- Takes return oil, up to 60 L/min, from the side of a valve manifold to a hose. It also carries an accumulator that smooths the flow, and offers a plugged test point.
- Datum: the centre of the manifold's 18 mm port, on its side face; outward is away from the manifold.
- Round that port the manifold has four M10 threads, 15 mm deep, on 66 x 52 mm, the longer side across the actuator. It reaches 178 mm down from the port.
- Hose adaptor: M27 x 2, sealed on its face, pointing outward.
- Accumulator: M27 x 2, sealed on its face, hanging straight down. Its shell is 84 mm across and must not touch the manifold.
- Nothing but the adaptor may reach beyond 130 mm outward.
- The test point must be reachable from the valve side.
- Made 60 times a year, for indoor use.

The accumulator decides how far the block reaches. Its port lies 56 mm out, so the 42 mm shell radius leaves 14 mm to the manifold. Beyond it the hose port is drilled 23 mm deep plus its point, and must end short of the accumulator's drilling. A length of 95 mm leaves about 6 mm between them.

An 18 mm bore runs straight through from manifold to hose. At 60 L/min the oil moves at 1,000,000 / 254 = 3.9 m/s. The accumulator's 16 mm drilling meets it from below, and the test point's from the valve side, at the same distance out.

The section is 91 x 82 mm, which surrounds the screw pattern and gives both M27 ports a flat sealing face. Four long M10 screws pass right through from counterbores in the outer face. An O-ring seat on the inner face seals the joint.

All holes are square to a face, so it is milled and drilled from C45 block, then nickel plated.

The model, in CadQuery:

```python
"""Return block."""

import math
import cadquery as cq

MANIFOLD_W = 96
ARM_L, ARM_T, ARM_H, ARM_CORNER, ARM_EDGE, ARM_SCREWS = 95, 91, 82, 1.5, 1.5, (33, 26)
ACCUMULATOR_X = 104
POINT = 0.5 / math.tan(math.radians(59))
SIDES = {"+X": (1, 0, 0), "-X": (-1, 0, 0), "-Y": (0, -1, 0), "-Z": (0, 0, -1)}
PLUG_M14 = (14, 1.5, 19, 3, 12)  # d, pitch, head_d, head_h, length
RING_MAIN = (22, 2)  # bore, cord
SQUEEZED = 0.78


# each step of a hole is its diameter, its depth and the height of its point
def pointed(d, depth):
    return (d, depth, POINT * d)  # ends in a 118 degree point


def flat(d, depth):
    return (d, depth, 0)  # flat floor


M10_HEAD = flat(18, 12)
HOSE_PORT = (flat(27, 19), pointed(25, 23))  # ISO 9974-1 M27 x 2, sealed on the face


def ring_seat(ring):
    bore, cord = ring
    return flat(bore + 2 * cord, round(cord * SQUEEZED, 2))


def plugged(plug, depth, rim=1):
    """A drilling whose plug lies flush with the face."""
    d, pitch, head_d, head_h, length = plug
    return (flat(head_d + rim, head_h), flat(d, head_h + length + 2.5), pointed(d - pitch, depth))


def four(a, b):
    return [(-a, -b), (a, -b), (a, b), (-a, b)]


ARM_PORT_X = ACCUMULATOR_X - MANIFOLD_W / 2

# side, points, steps
RETURN_HOLES = {
    "screws": ("+X", [(ARM_L, y, z) for y, z in four(*ARM_SCREWS)], (M10_HEAD, pointed(11, ARM_L + 1))),
    "hose port": ("+X", [(ARM_L, 0, 0)], HOSE_PORT + (pointed(18, ARM_L + 1),)),
    "ring seat": ("-X", [(0, 0, 0)], (ring_seat(RING_MAIN),)),
    "accumulator port": ("-Z", [(ARM_PORT_X, 0, -ARM_H / 2)], HOSE_PORT + (pointed(16, ARM_H / 2),)),
    "test point": ("-Y", [(ARM_PORT_X, -ARM_T / 2, 0)], plugged(PLUG_M14, 21, rim=4) + (pointed(6, ARM_T / 2),)),
}


def cutter(steps):
    """What one hole takes away, from z = 0 down."""
    hole = cq.Workplane("XZ")
    for d, depth, tip in steps:
        hole = (
            hole.polyline([(0, 0), (d / 2, 0), (d / 2, -depth), (0, -depth - tip)])
            .close()
            .revolve(360, (0, 0), (0, 1))
        )
    return hole.val()


def drill(body, table):
    """Cuts every hole of a table from the body."""
    for side, points, steps in table.values():
        tool = cutter(steps)
        for point in points:
            plane = cq.Plane(origin=point, normal=SIDES[side])
            body = body.cut(tool.moved(cq.Location(plane)))
    return body


block = (
    cq.Workplane("YZ")
    .rect(ARM_T, ARM_H)
    .extrude(ARM_L)
    .edges("|X")
    .chamfer(ARM_CORNER)
    .faces(">X")
    .edges()
    .chamfer(ARM_EDGE)
)

result = drill(block, RETURN_HOLES)
```
